- Holds a robot's cable sleeve to a steel guide plate where the sleeve bends and tugs as the arm moves.
- The 46 mm sleeve lies in a split rubber liner. Uncompressed, the liner's body is 57 mm wide, 54.5 mm high and 60 mm long, and it wants about 0.5 to 1 mm of squeeze.
- A lip at each end of the liner covers the holder's cut edge, if that is no thicker than 2 mm.
- The plate has four tapped M6 holes, 41 mm each side of the sleeve's middle and 18 mm either way along it.
- Fitters remove it to change leads.
- Two per robot, 800 a year.

The liner needs a stiff frame on three sides, and the plate is the fourth. A hat of bent sheet gives that in one piece. The liner's lips cover 2 mm of edge, so I use 2 mm mild steel.

Inside, the hat is 56 mm wide and 54 mm high. That squeezes the rubber by 1 mm across and 0.5 mm in height as the screws go down. It is 60 mm long, like the liner's body, so the lips sit against its ends.

Each foot is 18 mm long and has two 6.6 mm holes on the plate's pattern. Four screws keep the hat from rocking when the sleeve pulls along its run. The blank is cut by laser and gets four square bends with a 2 mm inner radius, the feet first. Then it is painted black.

CAD program (CadQuery, mm):

```python
"""Small strap. The plate's face is z = 0 and the sleeve runs along y; x = 0 is the outer end of one foot, so the sleeve's middle lies at x = 50, y = 0."""

import cadquery as cq

CLEAR = {3: 3.4, 4: 4.5, 5: 5.5, 6: 6.6, 8: 9, 10: 11, 12: 13.5, 16: 17.5, 20: 22}


def strap(inside, high, width):
    """A hat that holds the harness, with two screws in each foot."""
    t, foot = 2, 18
    middle = foot + 2 * t + inside / 2
    half = (
        cq.Workplane("XZ")
        .moveTo(0, 0)
        .lineTo(foot, 0)
        .tangentArcPoint((foot + 2 * t, 2 * t), relative=False)
        .lineTo(foot + 2 * t, high - t)
        .tangentArcPoint((foot + 3 * t, high), relative=False)
        .lineTo(middle, high)
        .lineTo(middle, high + t)
        .lineTo(foot + 3 * t, high + t)
        .tangentArcPoint((foot + t, high - t), relative=False)
        .lineTo(foot + t, 2 * t)
        .tangentArcPoint((foot, t), relative=False)
        .lineTo(0, t)
        .close()
        .extrude(width / 2, both=True)
        .edges("|Z")
        .edges("<X")
        .fillet(5)
    )
    holes = (
        cq.Workplane("XY")
        .pushPoints([(foot / 2, 12 - width / 2), (foot / 2, width / 2 - 12)])
        .circle(CLEAR[6] / 2)
        .extrude(t)
    )
    return half.cut(holes).mirror("YZ", (middle, 0, 0), union=True)


result = strap(56, 54, 60)
```
